Between two metal plates 4.2 mm apart, this frame holds one electrolyser cell, carries 50 kN of clamp and keeps 10 bar hydrogen from potassium hydroxide at 80 °C. From the centre of the anode-side plate it houses a notched ring, 120 mm across and 1.6 mm thick, with keys 10 and 6 mm wide reaching x = 62.5 and −62.5 at y = 10; then a 120 × 0.1 mm membrane, its 105 × 1.5 mm O-ring, and cathode layers 100 mm across and 2.5 mm thick. Electrolyte manifolds of 12 mm pass at (−60, −60) and (60, 60), hydrogen manifolds of 8 mm at (55, −55) and (−55, 55), and 8 mm pins at (−69, 38) and (69, −38); a 3 × 2 mm rubber strip seals each plate along a 138 mm circle with 21 mm wide loops round the manifolds, and 6,900 frames are needed yearly.

At 6,900 a year with recesses in both faces, moulding is the choice. PPS with 40% glass stands hot alkali and creeps little. The frame is 4.2 mm thick and acts as the stop, so the clamp does not crush the cell.

- **Nest:** 1.8 mm deep, which leaves 0.1 mm above ring and membrane. A 1.05 mm groove in its ledge squeezes the O-ring by 23%.
- **Strip grooves:** 5 × 1.5 mm, for 25% squeeze.
- **Electrolyte:** a 3 × 0.8 mm slot at each manifold meters liquid between it and a header 2.5 mm deep.
- **Hydrogen:** eight radial slots lead from the window to a gallery 0.6 mm deep, and two of them run on to the manifolds.

The window is about 100.5 mm across. Outline and through-openings have 1° of draft, and the recesses have rounded floors. Flow meets behind the window, so weld lines cross the strip grooves; the first mouldings need checking there.

The model, in build123d:

```python
"""Cell frame. Anode face below, cathode face above; its thickness is the stop for seals and electrodes."""

import math
from build123d import *

CELL_PITCH = 5
PACK_R = 3
SHEET_T = 0.8
FRAME_W = 154  # the plates' edges stand proud of the frames
LIQUID_OFFSET = 60
GAS_OFFSET = 55
LIQUID_D = 12
GAS_D = 8
LIQUID_ANGLE = 45
GAS_ANGLE = -45
INLET, OUTLET = (-LIQUID_OFFSET, -LIQUID_OFFSET), (LIQUID_OFFSET, LIQUID_OFFSET)
GAS_OUTLET, GAS_PLUGGED = (GAS_OFFSET, -GAS_OFFSET), (-GAS_OFFSET, GAS_OFFSET)
LIQUID_PORTS = [INLET, OUTLET]
GAS_PORTS = [GAS_OUTLET, GAS_PLUGGED]
ANODE_T = 0.3
CATHODE_D = 100
MEMBRANE_D, MEMBRANE_T = 120, 0.1  # fully swollen: the film is soaked first, then cut and laid in wet
SCREEN_T = 0.5  # half-hard perforated nickel on both faces of a plate: it bridges the channels and the ribs' hollow backs
PLAY = 0.4  # on the diameter, round electrodes and guide pins
RIB_H = 0.8
RING_D = MEMBRANE_D
RING_POCKET_H = ANODE_T + SCREEN_T
RING_T = RING_POCKET_H + RIB_H
RING_PLAY = 0.3  # a side
LUG_WS = (10, 6)  # unequal and above the middle, so the ring goes in one way only
LUG_X, LUG_Y = 62.5, 10
LUG_R = 1
FRAME_T = CELL_PITCH - SHEET_T
BORDER_PLAY = 0.1  # over the wet membrane: the frame takes the clamp, and the film's border can slide
CATHODE_Z = RING_T + MEMBRANE_T
NEST_H = CATHODE_Z + BORDER_PLAY
ROOT_R = 0.5  # round the floors of the frame's recesses
DRAFT = 1
SLOT_W = 3  # a stack has 23 cells, whose slots lie in parallel: 53 mm2 in all at each manifold
SLOT_H = RIB_H
GAS_SLOT_H = 0.6
GALLERY_ID, GALLERY_OD = 108, 113
GALLERY_SLOTS = 8
HEADER_ID, HEADER_OD = 119, 130
HEADER_H = 2.5
HEADER_DAM = 72  # between the lower and the upper header, so that the liquid must cross the field
GROOVE_W, GROOVE_H = 5, 1.5
GASKET_D = 138  # middle line
LOBE_W = 21  # middle line round a manifold
LOBE_R = 1
LOBE_SPAN = 2 * math.hypot(LIQUID_OFFSET, LIQUID_OFFSET)
MEMBRANE_SEAL_ID, MEMBRANE_SEAL_CORD = 105, 1.5  # it bears on the anode's backed rim: no edge or gap lies under hydrogen pressure
MEMBRANE_SEAL_OD = MEMBRANE_SEAL_ID + 2 * MEMBRANE_SEAL_CORD
MEMBRANE_GROOVE_W, MEMBRANE_GROOVE_H = 2.2, 1.05  # squeezed 23%, and 30% once the hydrogen has closed the border's play
PIN_D = 8
PIN_HOLE = PIN_D + PLAY
PIN_X, PIN_Y = 69, 38
PINS = [(-PIN_X, PIN_Y), (PIN_X, -PIN_Y)]


def layer_holes(liquid_d=LIQUID_D, gas_d=GAS_D, ported=True):
    """The two guide pin holes of a layer, and its four manifold holes."""
    with BuildSketch() as holes:
        with Locations(*PINS):
            Circle(PIN_HOLE / 2)
        if ported:
            with Locations(*LIQUID_PORTS):
                Circle(liquid_d / 2)
            with Locations(*GAS_PORTS):
                Circle(gas_d / 2)
    return holes.sketch


def gasket_track(width, open_angle):
    """A band round the cell and all four manifolds; the two on the diagonal at open_angle stay open to the cell."""
    with BuildSketch() as shut:
        SlotCenterToCenter(LOBE_SPAN, LOBE_W - width, rotation=open_angle + 90)
        Circle((GASKET_D + width) / 2, mode=Mode.SUBTRACT)
    with BuildSketch() as room:
        Circle((GASKET_D - width) / 2)
        SlotCenterToCenter(LOBE_SPAN, LOBE_W - width, rotation=open_angle)
    with BuildSketch() as track:
        Circle((GASKET_D + width) / 2)
        for angle in (open_angle, open_angle + 90):
            SlotCenterToCenter(LOBE_SPAN, LOBE_W + width, rotation=angle)
        add([shut.sketch, room.sketch], mode=Mode.SUBTRACT)
        necks = [v for v in track.edges().filter_by(GeomType.LINE).vertices() if math.hypot(v.X, v.Y) < LOBE_SPAN / 2]
        fillet(necks, LOBE_R)
    return track.sketch


def ring_outline(play=0):
    """The anode ring with its two lugs; with play, its nest in the frame."""
    with BuildSketch() as outline:
        Circle(RING_D / 2 + play)
        for side, width in zip((1, -1), LUG_WS):
            with Locations((side * LUG_X / 2, LUG_Y)):
                RectangleRounded(LUG_X + 2 * play, width + 2 * play, LUG_R + play)
        roots = [v for v in outline.edges().filter_by(GeomType.LINE).vertices() if math.isclose(math.hypot(v.X, v.Y), RING_D / 2 + play, abs_tol=0.01)]
        fillet(roots, LUG_R - play)
    return outline.sketch


def recess(sketch, depth, root=ROOT_R):
    """What a moulded recess takes out, upward from z = 0, or downward if its depth is negative."""
    with BuildPart() as hollow:
        extrude(sketch, amount=depth)
        fillet(hollow.edges().group_by(Axis.Z)[-1 if depth > 0 else 0], root)
    return hollow.part


def frame_slab():
    """The cell frame before its recesses: outline, manifolds, pin holes and the cathode's window, all drafted."""
    holes = layer_holes()
    with BuildPart() as slab:
        with BuildSketch():
            RectangleRounded(FRAME_W, FRAME_W, PACK_R)
        extrude(amount=FRAME_T, taper=DRAFT)
        with BuildSketch():
            add(holes)
            Circle((CATHODE_D + PLAY) / 2)
        extrude(amount=FRAME_T, taper=-DRAFT, mode=Mode.SUBTRACT)
    return slab.part


with BuildSketch() as gallery:  # gathers the hydrogen round the window, with a slot to each gas manifold
    Circle(GALLERY_OD / 2)
    Circle(GALLERY_ID / 2, mode=Mode.SUBTRACT)
    with PolarLocations(0, GALLERY_SLOTS // 2, angular_range=180):
        Rectangle((GALLERY_ID + GALLERY_OD) / 2, SLOT_W)
    Rectangle(2 * math.hypot(*GAS_OUTLET), SLOT_W, rotation=GAS_ANGLE)
with BuildSketch() as headers:  # below and above the anode ring, outside the membrane seal
    Circle(HEADER_OD / 2)
    Circle(HEADER_ID / 2, mode=Mode.SUBTRACT)
    Rectangle(FRAME_W, HEADER_DAM, mode=Mode.SUBTRACT)
with BuildSketch() as slots:  # they meter the electrolyte evenly to the cells
    Rectangle(2 * math.hypot(*INLET), SLOT_W, rotation=LIQUID_ANGLE)
with BuildSketch() as seal_groove:
    Circle(MEMBRANE_SEAL_OD / 2)
    Circle(MEMBRANE_SEAL_OD / 2 - MEMBRANE_GROOVE_W, mode=Mode.SUBTRACT)
slab = frame_slab()
in_anode_face = [recess(ring_outline(RING_PLAY), NEST_H, RING_PLAY), recess(headers.sketch, HEADER_H),
                 recess(slots.sketch, SLOT_H), recess(gasket_track(GROOVE_W, LIQUID_ANGLE), GROOVE_H)]
in_cathode_face = [recess(gallery.sketch, -GAS_SLOT_H), recess(gasket_track(GROOVE_W, GAS_ANGLE), -GROOVE_H)]
in_ledge = recess(seal_groove.sketch, MEMBRANE_GROOVE_H)
with BuildPart() as frame:
    add(slab)
    add(in_anode_face, mode=Mode.SUBTRACT)
    with Locations((0, 0, FRAME_T)):
        add(in_cathode_face, mode=Mode.SUBTRACT)
    with Locations((0, 0, NEST_H)):
        add(in_ledge, mode=Mode.SUBTRACT)

result = frame.part
```
